Hot fume from a cutting table passes under the gantry's beam on its way to a filter. This part is the rigid stretch of that path. Distances run back from the beam's front face.

- In front: a hood collar of 125 mm outside diameter ends 10 mm ahead of the face. A flexible hose of 125 mm bore joins it to this part.
- Behind: a hose of the same bore leads on to the filter, whose inlet is 1,546 mm back.
- Each hose overlaps this part by 40 mm under a 12 mm clip.
- One 6 mm hanger plate with a 125.2 mm hole carries it, 500 to 506 mm back.
- About 800 m³/h with sparks and grit, at up to 2 kPa suction.
- 40 a year.

The hoses and hanger fix the outside at 125 mm. I use plain steel tube with a 2 mm wall, sawn to length, deburred and painted. Steel withstands the sparks and grit, and 2 mm is thick enough to weld to the 6 mm hanger.

The 121 mm bore passes 800 m³/h at about 19 m/s, fast enough to keep grit moving.

It is 910 mm long, from 90 to 1,000 mm back. At the front this leaves 100 mm of free hose to take up misalignment with the hood. The hanger grips it 410 mm from its front end, close to the middle, so its 5.5 kg nearly balances and one hanger is enough. Both ends are plain: the clips hold by friction on a 40 mm overlap, and the broken edges don't cut the hose.

The model, in CadQuery:

```python
"""Fume duct. Its front end is z = 0, 90 mm back from the beam's front face; +z runs back, toward the filter."""

import cadquery as cq

EDGE_BREAK = 0.3  # ground by hand on cut sheet and sawn bar that is too big to tumble
DUCT_D = 125
DUCT_LENGTH = 910


def tube(d, wall, length):
    return cq.Workplane("XY").circle(d / 2).circle(d / 2 - wall).extrude(length)


def make_fume_duct():
    """Breaks the cut edges of a piece that is too big to tumble."""
    return tube(DUCT_D, 2, DUCT_LENGTH).faces("<Z or >Z").edges().chamfer(EDGE_BREAK)


result = make_fume_duct()
```
